A camera cart stands on a cast base with four legs. The middle of the base is an open well with ballast and screws, and needs a clean cover that also dresses the two front legs. The origin is the column's axis, at the base's highest level; y runs to the rear.
1. The base's top is flat within 170 mm of (0, -40) and falls by 0.17 mm per mm beyond.
2. Well: 270 x 326 mm, centred on the column. Nothing in it rises above the base.
3. Column: 92 x 72 mm, put through the cover afterwards.
4. The front legs' sides have corners at (±100, -178), (±224, -385), (±283, -347) and (±150, -110), rounded to 45, 35, 35 and 150 mm. From the last, the base's sides run straight back to the rear legs; behind the column it ends at y = 181. All this holds 60 mm below the base's highest level, where the casting is widest; upward its sides lean in by 2 mm over 70 mm. The cover may not overhang the upper edges.
5. A cap, 247 x 297 mm, will be bonded on top round the column.
6. No visible screws; wiped daily.
7. Fifty a year.

This is a shallow shell about 540 mm each way with one good side, which is what thermoforming makes cheaply at 50 a year: one male form, then routing. ABS forms well and can be bonded, so no screws are needed.

The top stands 14 mm above the base and repeats its slope, so liquid on the slope runs off toward the legs. A level strip 14 to 17 mm wide remains at the cap's front and sides, and has to be wiped dry. The sheet ends up 2.9 mm thick. The sides lean in by 4.5 mm over 80 mm, about 3°, to let the sheet off the form, and the upper edge is rounded because a sharp one would thin the sheet.

The rim follows the front legs' sides, 2.5 mm inside their corners, and rests on the casting, where it is glued. Behind the column it closes at y = 175.5, past the well's end at 163; the rear legs stay bare. The opening is 110 x 90 mm. That leaves 9 mm round the column, which the cap hides.

On the corners themselves, the rim would overhang the casting's upper edges, by 0.5 mm at the tips of the front legs and up to 1.7 mm at the hub, because the casting leans in above its corners. With the 2.5 mm, the rim lies 0.8 to 2.0 mm inside the front legs' edges and still rests on the casting all round the well.

CAD program (CadQuery, mm):

```python
"""Navigator cover. z = 0 is the floor; the base's highest level, the brief's datum, is at z = 214."""

import math
import cadquery as cq


def outline(points, workplane):
    """The closed wire through corners (x, y, radius) on a workplane."""
    for k, (x, y, r) in enumerate(points):
        here = cq.Vector(x, y)
        before = (cq.Vector(*points[k - 1][:2]) - here).normalized()
        after = (cq.Vector(*points[(k + 1) % len(points)][:2]) - here).normalized()
        half = before.getAngle(after) / 2
        start = here + before * (r / math.tan(half))
        workplane = workplane.lineTo(start.x, start.y) if k else workplane.moveTo(start.x, start.y)
        if r:
            inward = (before + after).normalized()
            middle = here + inward * (r / math.sin(half) - r)
            end = here + after * (r / math.tan(half))
            workplane = workplane.threePointArc(middle, end)
    return workplane.close()


def inset(points, by):
    """The counterclockwise outline moved inward by one distance."""
    moved = []
    for k, (x, y, r) in enumerate(points):
        here = cq.Vector(x, y)
        u = (here - cq.Vector(*points[k - 1][:2])).normalized()
        v = (cq.Vector(*points[(k + 1) % len(points)][:2]) - here).normalized()
        turn = u.cross(v).z
        corner = here + (v - u) * (by / turn)
        moved.append((corner.x, corner.y, r - math.copysign(by, turn)))
    return moved


def symmetric(half):
    """An outline from its right half."""
    return [*half, *((-x, y, r) for x, y, r in reversed(half))]


FORMED_WALL = 2.9
COVER_INSET = 2.5  # the casting leans in by up to 1.7 above its corners, and the rim may not overhang it
COVER_H = 14
NAV_FRONT = [(100, -178, 45), (224, -385, 35), (283, -347, 35), (150, -110, 150)]
NAV_CROWN = (-40, 170, 214, 0.17)
NAV_COVER = inset(symmetric([*NAV_FRONT, (150, 178, 40)]), COVER_INSET)


def crown(lift=0):
    y, flat, top, fall = NAV_CROWN
    profile = [(0, 50, 0), (620, 50, 0), (620, top + lift - (620 - flat) * fall, 0), (flat, top + lift, 200), (0, top + lift, 0)]
    plane = cq.Plane(origin=(0, y, 0), xDir=(0, -1, 0), normal=(-1, 0, 0))
    return outline(profile, cq.Workplane(plane)).revolve(360, (0, 0, 0), (0, 1, 0))


def cover_form(wall=0):
    """What the cover is drawn over; with its wall, the cover's outside."""
    low, high = NAV_CROWN[2] - 60, NAV_CROWN[2] + 20
    sections = [
        outline(inset(NAV_COVER, by), cq.Workplane("XY", origin=(0, 0, z))).val()
        for z, by in ((low, FORMED_WALL - wall), (high, FORMED_WALL + 4.5 - wall))
    ]
    form = cq.Workplane(obj=cq.Solid.makeLoft(sections, True)).intersect(crown(COVER_H - FORMED_WALL + wall))

    # the rim: edges of only one top face, without the crown's seam at x = 0
    tops = [f for f in form.faces().vals() if f.normalAt().z > 0.9]
    edges = [e for f in tops for e in f.Edges()]
    rim = [e for e in edges if sum(e.isSame(other) for other in edges) == 1 and abs(e.positionAt(0.3).x) > 0.01]
    return form.newObject(rim).fillet(3.5 + 0.75 * wall).union(crown(wall))


opening = cq.Workplane("XY", origin=(0, 0, 100)).rect(110, 90).extrude(200).edges("|Z").fillet(15)

cover = (
    cover_form(FORMED_WALL)
    .intersect(outline(NAV_COVER, cq.Workplane("XY", origin=(0, 0, 100))).extrude(200))
    .cut(cover_form())
    .cut(opening)
)

result = cover
```
